Two of these, joined by a dowel and a cross-piece, form the sliding frame of a folding table. Distances run down the leg from the dowel's axis.

- Dowel: 15.9 mm in diameter, glued, entering 11 mm from the inner side. Its axis travels 17.5 mm below the top's underside, and the leg's head bears on that underside.
- Crossing with the outer leg: 287.5 mm, on an 8 mm sleeve nut. The nut's head, 17 x 2 mm, is on the inner side, where a fixed block passes 1 mm away.
- Cross-piece: centred at 333.5 mm, butting on the inner face. Two 8 mm pins, 19 mm apart along the leg, stand 10 mm out of its end.
- Floor: 574 mm below the dowel's axis, with the leg at 61.7 degrees.

One foot may take 140 N. Folded, there is 35 mm of depth below the top. Yearly number: 4,800.

The head is a sliding foot for the top, so it is a true half circle of 17.5 mm radius about the dowel's axis. The top then stays at one height above the dowel while the leg turns. That makes the leg 35 mm wide, and it is cut from moulded 35 x 16 mm oak bar.

All the joints to the frame are blind, so the outer face shows only the pivot hole. The dowel's socket is 12 mm deep and the pin holes 11 mm, each 1 mm deeper than what enters, to leave room for glue.

At the crossing the nut's head is sunk 2 mm in a 17.5 mm counterbore, because the block passes only 1 mm away. The inner edges are rounded 3 mm right round the head, which leads it in beside the block.

The foot is 646 mm from the dowel, with 8 mm rounded corners to stand on at an angle. At the crossing hole, 140 N x 160 mm / 3,200 mm³ gives 7 MPa.

The part in OpenSCAD (millimetres):

```openscad
// Inner leg. Origin at the dowel. The round head bears on the top; the sleeve nut's head is sunk, to pass the stop block.

$fn = 96;

LEG_W = 35;
LEG_T = 16;
LEG_ROUND = 3;
LEG_TOE = 8;
LEG_L = 647;  // the outer leg, from its pivot at the top to its foot
CROSS = 288;  // the outer leg, from the same pivot to the crossing
LEAD = 0.5;  // folded, the dowel lies this much nearer to the crossing than the outer legs' pivots do
DOWEL_BORE = 16;
SOCKET_DEEP = 12;
GLUE_ROOM = 1;
STRETCHER_DROP = 46;  // below the crossing
PIN_D = 8;
PIN_PITCH = 19;
PIN_IN_LEG = 10;
SLEEVE_HOLE = 8.2;
SLEEVE_BORE = 17.5;
HEAD_T = 2;
AXIS_H = LEG_W / 2;
INNER_CROSS = CROSS - LEAD;
INNER_L = round(LEG_L * INNER_CROSS / CROSS);  // for a level top
SIDES = [-1, 1];
PIN_HOLES = [for (s = SIDES) s * PIN_PITCH / 2];
LEG_PINS = [for (y = PIN_HOLES) [INNER_CROSS + STRETCHER_DROP + y, 0]];
EPS = 0.01;

// Upright disc as thick as the leg, its top edge rounded
module leg_corner(r) {
    rotate_extrude()
        hull() {
            square([r, LEG_T - LEG_ROUND]);
            square([r - LEG_ROUND, LEG_T]);
            translate([r - LEG_ROUND, LEG_T - LEG_ROUND])
                circle(LEG_ROUND);
        }
}

module leg_outline(head, foot) {
    hull() {
        translate([head, 0, 0])
            leg_corner(AXIS_H);
        for (s = SIDES)
            translate([foot - LEG_TOE, s * (AXIS_H - LEG_TOE), 0])
                leg_corner(LEG_TOE);
    }
}

// Long bar with rounded edges, twice as thick as the leg
module section(foot) {
    translate([-(foot + 1), 0, 0])
        rotate([90, 0, 90])
            linear_extrude(2 * (foot + 1))
                hull()
                    for (s = SIDES, z = [LEG_ROUND, 2 * LEG_T - LEG_ROUND])
                        translate([s * (AXIS_H - LEG_ROUND), z])
                            circle(LEG_ROUND);
}

// Inner face up. There the round edge runs on round both ends; it leads an inner leg's head in beside the stop block.
module leg_blank(head, foot) {
    intersection() {
        leg_outline(head, foot);
        section(foot);
    }
}

// Bored down from the inner face
module hole(d, depth) {
    translate([0, 0, LEG_T - depth])
        cylinder(d = d, h = depth + EPS);
}

difference() {
    leg_blank(0, INNER_L);

    hole(DOWEL_BORE, SOCKET_DEEP);

    translate([INNER_CROSS, 0, 0]) {
        hole(SLEEVE_HOLE, LEG_T + EPS);
        hole(SLEEVE_BORE, HEAD_T);
    }

    for (p = LEG_PINS)
        translate(p)
            hole(PIN_D, PIN_IN_LEG + GLUE_ROOM);
}
```
